The pad frame of a vacuum lifter has two parallel rails, and this part ties them together above and below the hub. The datum is the hub's axis; the lower one is fitted upside down.

- The rails are 60 mm deep, and their facing sides are 440 mm apart.
- A hub plate lies flat across the rails' back faces and ends 218 mm from the axis. It must be joined to this part along that edge.
- On the front sit two air manifolds, 32 mm high, centred 203 mm from the axis and needing a flat seat. Their M4 screws are at 40 and 122 mm to each side, 214 mm from the axis.
- With the rails level, a 400 kg panel bends the frame with 0.88 kN·m. Allow half of it for each part.
- Rain can reach it.
- Two to a lifter, so 80 a year.

Hollow section does this with a saw and a drill: S355, 60 × 60 × 4 mm, cut square to 440 mm and welded between the rails.

A height of 50 mm would be enough for the plate and the manifolds, but 50 × 60 × 4 is not a usual stock size, and 35 m a year do not justify a special rolling. 60 × 60 × 4 is stock, and stronger.

Its 60 mm depth matches the rails, so the backs lie in one plane for the hub plate and the fronts are level too. The 60 mm height spans 173 to 233 mm from the hub's axis. The plate's edge at 218 then lands on the tube's flat, 7 mm before the corner begins to round, and is welded there. Between its rounded corners the front has 44 mm of flat, enough for the 32 mm manifolds.

At 0.44 kN·m, and about 14,500 mm³ with the corners allowed for, the stress is 30 MPa. Strength does not set the wall; the manifolds' screws do. Four M4 holes are tapped straight into it, and 4 mm is a full thread diameter, so no nuts or inserts are needed.

Against rain, the ends are welded all round and the frame is painted after welding. Thread locker on the M4 screws seals their holes into the tube.

CAD program (CadQuery, mm):

```python
"""Cross tube, drawn about its own middle, which lies 203 mm from the hub's axis; y points away from the hub, z to the front."""

import cadquery as cq

RAIL_W = 60
RAIL_X = 250
CROSS_H = 60
CROSS_T = 4
CROSS_L = 2 * RAIL_X - RAIL_W
MANIFOLD_GAP = 1
MANIFOLD_SCREWS = [(39, 11), (121, 11)]


def tube(w, h, wall, length):
    """EN 10219 hollow section along X."""
    outer = cq.Workplane("XY").box(length, w, h).edges("|X").fillet(2 * wall)
    inner = cq.Workplane("XY").box(length, w - 2 * wall, h - 2 * wall).edges("|X").fillet(wall)
    return outer.cut(inner)


result = (
    tube(CROSS_H, RAIL_W, CROSS_T, CROSS_L)
    .faces(">Z")
    .workplane(origin=(0, 0, 0))
    .pushPoints([(side * (x + MANIFOLD_GAP), y) for side in (-1, 1) for x, y in MANIFOLD_SCREWS])
    .hole(4, 2 * CROSS_T)  # M4
)
```
